Background: the forearm of a small robot has a belt on one side that turns the wrist. Design the part that closes this side. Datum: x = 0 lies directly above the elbow joint's axis, on the forearm's roll axis, x toward the tool; z is the distance from the middle plane.

Requirements:
- It fits a flat face at z = 45, which is 65 high at its root (x = 83.5), 90 high at x = 160, and ends in a radius of 35 about (295.5, 0).
- The face has M3 threads at least 6 deep at (90, ±27), (174, ±40), (271, ±33) and (326.5, 0).
- It clears a 24 mm pulley up to z = 56.3 at (295.5, 0) and a 26 mm pulley up to 57.3 at (175.5, 0). Round the first pulley it also clears a bearing flange, 49.5 across and up to z = 47.3, with screw heads on it up to 49.
- A foam seal is held at a 1 mm gap.
- The elbow's face is at x = 82.5 and the forearm rolls against it: stay beyond x = 83, and within 60 of the roll axis up to x = 95.
- Dust, oil mist and light knocks; 500 a year.

Two limits shape this part: the motor pulley at z = 57.3, and the 60 mm circle that its root corners may sweep.

It is moulded in ABS with a 2.5 mm wall. The roof stands at z = 62, so its inside is at 59.5 and clears the pulley by 2.2 mm. From x = 120 back to the root the roof slopes down by 0.3 mm per mm. The sides are also trimmed to a cone round the roll axis, about 58 mm in radius at x = 95.

The root end starts at x = 83.5 and leans away from the elbow, which also gives it draft.

The shell is shallow, so the screw heads sit only 3 mm above the link. M3 x 8 screws then reach 5 mm into the thread. Pads under the seven screws hold the rim 1 mm off the metal for the seal. Their notches open outward and upward, in the direction in which the mould opens. The wall behind the notch at (326.5, 0) passes the bearing flange by only 0.6 mm.

The part in CadQuery (millimetres):

```python
"""Forearm cover."""

import math
import cadquery as cq

L4 = 295.5
DRAFT = math.tan(math.radians(1.1))  # draft of castings and covers
NOTCH_R = 3.4
NOTCH_WALL = 2.2
GASKET = 1
SHALLOW_GRIP = 3
CLEAR = {3: 3.4, 4: 4.5, 5: 5.5, 6: 6.6, 8: 9}
FOREARM = [(L4, 0, 38), (160, -452.5, 500), (40, 8, 32), (40, -8, 32), (160, 452.5, 500)]
FOREARM_ROOT = 83.5
FOREARM_SEAM = 45
FOREARM_RIM = 52
FOREARM_TOP = 62
FOREARM_BARREL = [(55.5, FOREARM_ROOT), (68, 135)]
FOREARM_SCREWS = [(90, 27, 90), (174, 40, 90), (271, 33, 85), (326.5, 0, 0), (271, -33, -85), (174, -40, -90), (90, -27, -90)]


def tangents(circles, inset=0.0, z=0.0):
    """Start, middle and end of each arc of an outline."""
    discs = [(cq.Vector(x, y, z), r - inset) for x, y, r in circles]
    normals = [math.atan2((b - a).y, (b - a).x) - math.acos((ra - rb) / (b - a).Length) for (a, ra), (b, rb) in zip(discs, discs[1:] + discs[:1])]
    arcs = []
    for k, (centre, r) in enumerate(discs):
        start, end = normals[k - 1], normals[k]
        sweep = (end - start) % math.tau
        arcs.append([centre + cq.Vector(math.cos(t), math.sin(t), 0) * r for t in (start, start + sweep / 2, end)])
    return arcs


def outline(circles, inset=0.0, z=0.0):
    arcs = tangents(circles, inset, z)
    edges = []
    for arc, following in zip(arcs, arcs[1:] + arcs[:1]):
        edges += [cq.Edge.makeThreePointArc(*arc), cq.Edge.makeLine(arc[2], following[0])]
    return cq.Wire.assembleEdges(edges)


def barrel(inset=0.0):
    """The forearm narrows toward its root."""
    (r0, x0), (r1, x1) = FOREARM_BARREL
    slope = (r1 - r0) / (x1 - x0)
    return (
        cq.Workplane("XY")
        .polyline([(x0 - 30, 0), (x0 - 30, r0 - inset - 30 * slope), (x0 + 300, r0 - inset + 300 * slope), (x0 + 300, 0)])
        .close()
        .revolve(360, (0, 0, 0), (1, 0, 0))
    )


def slot(r, z0):
    """The room for a screw head, open to the outside and wider toward the top."""
    top = r + 40 * DRAFT
    return (
        cq.Workplane("XY", origin=(7, 0, z0))
        .slot2D(14 + 2 * r, 2 * r)
        .workplane(offset=40)
        .slot2D(14 + 2 * top, 2 * top)
        .loft(ruled=True)
    )


def at_screws(tool, screws):
    places = [cq.Location(cq.Vector(x, y, 0), cq.Vector(0, 0, 1), angle) for x, y, angle in screws]
    return cq.Workplane("XY").newObject([tool.val().moved(p) for p in places])


def notched(outside, room, screws, seam, grip):
    """A shell with a notch in its rim for each screw head. Under each a pad stands on the link, and sets the gasket's gap."""
    rim, floor = seam + GASKET, seam + grip
    below = cq.Workplane("XY", origin=(200, 0, rim)).rect(600, 300).extrude(-50)
    pad = cq.Workplane(obj=cq.Solid.makeCone(NOTCH_R, NOTCH_R + GASKET * 2 * DRAFT, GASKET, cq.Vector(0, 0, seam)))
    screw_hole = cq.Workplane("XY", origin=(0, 0, seam - 1)).circle(CLEAR[3] / 2).extrude(grip + 2)
    return (
        outside
        .cut(room.cut(at_screws(slot(NOTCH_R + NOTCH_WALL, seam - 2), screws)))
        .cut(below)
        .union(at_screws(pad, screws))
        .cut(at_screws(slot(NOTCH_R, floor), screws))
        .cut(at_screws(screw_hole, screws))
    )


def forearm_cover_body(wall):
    levels = [(FOREARM_SEAM - 5, 2.4), (FOREARM_RIM - wall * 0.6, 3.1), (FOREARM_TOP - wall, 22 - wall * 0.75)]
    body = cq.Workplane(obj=cq.Solid.makeLoft([outline(FOREARM, inset + wall, z) for z, inset in levels], True))
    body = body.edges().filter(lambda e: abs(e.Center().z - levels[1][0]) < 0.01).fillet(4.5 - wall)

    # the top falls away toward the root
    above = (
        cq.Workplane(cq.Plane(origin=(120, 0, FOREARM_TOP), xDir=(0, -1, 0), normal=(-0.3, 0, 1)))
        .workplane(offset=-wall)
        .rect(300, 600)
        .extrude(100)
    )
    # the root end leans with the draft
    behind = (
        cq.Workplane(cq.Plane(origin=(FOREARM_ROOT + wall, 0, FOREARM_SEAM), xDir=(0, 1, 0), normal=(1, 0, -2 * DRAFT)))
        .rect(300, 300)
        .extrude(-100)
    )
    return body.intersect(barrel(wall)).cut(above).cut(behind)


def make_forearm_cover():
    return notched(forearm_cover_body(0), forearm_cover_body(2.5), FOREARM_SCREWS, FOREARM_SEAM, SHALLOW_GRIP)


result = make_forearm_cover()
```
